We need 800,000 links a year for the tracks of a classroom robot that runs on floors and ramps indoors. Twenty identical links, joined by steel pins of 1.5 × 30 mm, make one track with a pin pitch of 25 mm.

Take the line between a link's two pins as the datum. The track runs round two wheels whose axles lie 30.2 mm above that line, and neighbouring links bend 45° there. Each wheel is 57.2 mm across and 8 mm wide, with 88 teeth 1.1 mm deep. The gaps between the teeth are 1.5 mm wide at the rim and 0.7 mm at the root.

The track must drive without slipping on the wheel and must not run off it sideways. A stalled motor puts 23 N into one run. The pins may not work out, and a taut track has to hold its pitch.

Grip on smooth floors decides the material: TPU, moulded in one piece with its hinge. The link is 31 mm wide, with a 13.6 mm tongue at one end and a fork at the other that gives it 0.25 mm a side.

The pin sits tight in the fork's 1.3 mm bores and turns in the tongue's 1.7 mm bore. That free bore lies 0.1 mm inward, so the pitch is 25 mm once the track is pulled taut. At 23 N the pin presses the tongue with about 23 / (1.5 × 13.6) = 1.1 MPa.

The inner face is hollowed to the wheel's radius and carries nine ribs, up to 1 mm high, that enter the teeth. The outer ones are lower so that they swing in freely. Four horns stand 0.4 mm clear of the wheel's faces and keep the track on. Below are two cleats with four small pips each. The mould parts through the pin line, and side cores form the bores and meet in the middle.

CAD program (CadQuery, mm):

```python
"""Track link. Pins along x on z = 0, the tongue toward +y, the tread below and the wheel above."""

import math
import cadquery as cq

GRID = 8
LINK_PITCH = 25
LINK_W = 31
WRAP = 45
PIN_RADIUS = LINK_PITCH / 2 / math.tan(math.radians(WRAP / 2))  # from the axle to the pin line of a seated link
KNUCKLE_R, TONGUE_W, LINK_PLAY = 3.2, 13.6, 0.25
PIN_D = 1.5
PIN_TIGHT = 1.3
PIN_FREE = 1.7
PIN_TAKE_UP = (PIN_FREE - PIN_D) / 2  # the free bore lies inward by this, so that the taut track keeps its pitch
LINK_BORES = [(-LINK_PITCH / 2, PIN_TIGHT, LINK_W), (LINK_PITCH / 2 - PIN_TAKE_UP, PIN_FREE, TONGUE_W)]  # y, diameter, length
CLEAT_END, CLEAT_SLOPE, TONGUE_LEAD, MOUTH_ANGLE = 10.6, 23, (0.5, 1.2), 60
TREAD_GROOVE, TREAD_FLOOR, LINK_HOLE_D = (8, 11.4), -1, 3.6
PIP_D, PIP_H, PIP_PITCH, PIP_Y = 2.6, 0.6, 8.3, 7.6
HORN_X = 4.4
HORN_SECTIONS = [(1.2, 0, 5.6, 5, 6.4), (9.6, 0.4, 5.2, 1.8, 2.2)]  # root and tip: height, set-back, y, across, along
RIB_HEIGHTS, RIB_TIP, RIB_FLANK = (0.5, 0.8, 1, 1, 1, 1, 1, 0.8, 0.5), 0.6, 19  # the outer ribs are lower, to swing into the teeth
WHEEL_R = 28.6
WHEEL_TEETH = 88
LEAD_IN = 0.3
SIDES = (1, -1)
PAIR = [(s * GRID, 0) for s in SIDES]

pin, seat = LINK_PITCH / 2, WHEEL_R + 0.05
shoulder = pin - KNUCKLE_R - LINK_PLAY
(floor, mouth), (lead_x, lead_y), tip = TREAD_GROOVE, TONGUE_LEAD, pin + KNUCKLE_R

link = (
    cq.Workplane("YZ")
    .slot2D(LINK_PITCH + 2 * KNUCKLE_R, 2 * KNUCKLE_R)
    .extrude(LINK_W / 2, both=True)
    .moveTo(0, PIN_RADIUS)
    .circle(seat)
    .extrude(LINK_W, combine="cut", both=True)
    .polyline([(-mouth / 2, -KNUCKLE_R), (mouth / 2, -KNUCKLE_R), (floor / 2, TREAD_FLOOR), (-floor / 2, TREAD_FLOOR)])
    .close()
    .extrude(LINK_W, combine="cut", both=True)
)
rise = (tip - CLEAT_END) * math.tan(math.radians(CLEAT_SLOPE))
for s in SIDES:  # the cleats slope down to the knuckles
    link = (
        link.polyline([(s * CLEAT_END, -KNUCKLE_R), (s * tip, -KNUCKLE_R), (s * tip, rise - KNUCKLE_R)])
        .close()
        .extrude(LINK_W, combine="cut", both=True)
    )

# fork at one end, tongue at the other
gaps = (
    cq.Workplane("XY")
    .moveTo(0, -shoulder - LINK_PITCH / 2)
    .rect(TONGUE_W + 2 * LINK_PLAY, LINK_PITCH)
    .pushPoints(PAIR)
    .circle(LINK_HOLE_D / 2)
)
for s in SIDES:
    gaps = gaps.polyline([
        (s * TONGUE_W / 2, shoulder),
        (s * TONGUE_W / 2, tip - lead_y),
        (s * (TONGUE_W / 2 - lead_x), tip + 0.1),
        (s * LINK_W, tip + 0.1),
        (s * LINK_W, shoulder),
    ]).close()
link = link.cut(gaps.extrude(2 * KNUCKLE_R, both=True))

for k, high in enumerate(RIB_HEIGHTS):  # ribs that mesh with the wheel
    root = RIB_TIP / 2 + (high + 0.1) * math.tan(math.radians(RIB_FLANK))
    angle = 270 + (k - len(RIB_HEIGHTS) // 2) * 360 / WHEEL_TEETH
    rib = (
        cq.Workplane("YZ", origin=(0, 0, PIN_RADIUS))
        .transformed(rotate=(0, 0, angle))
        .polyline([(seat + 0.1, -root), (seat + 0.1, root), (seat - high, RIB_TIP / 2), (seat - high, -RIB_TIP / 2)])
        .close()
        .extrude(HORN_X - 0.3, both=True)
    )
    link = link.union(rib)

for i in SIDES:  # guide horns
    for j in SIDES:
        sections = [
            cq.Sketch()
            .rect(across, along)
            .vertices()
            .fillet(0.6)
            .moved(cq.Location((i * (HORN_X + back + across / 2), j * y, z)))
            for z, back, y, across, along in HORN_SECTIONS
        ]
        link = link.union(cq.Workplane("XY").placeSketch(*sections).loft())

dome = (PIP_D ** 2 / 4 + PIP_H ** 2) / (2 * PIP_H)
pips = (
    cq.Workplane("XY", origin=(0, 0, dome - KNUCKLE_R - PIP_H))
    .rarray(PIP_PITCH, 2 * PIP_Y, 4, 2)
    .sphere(dome, angle1=-90, angle2=-20)
)
link = link.union(pips)

for y, d, long in LINK_BORES:
    for s in SIDES:
        side = cq.Workplane(cq.Plane(origin=(s * long / 2, y, 0), normal=(s, 0, 0)))
        link = link.copyWorkplane(side).cskHole(d, d + 2 * LEAD_IN, MOUTH_ANGLE, depth=long / 2)

result = link
```
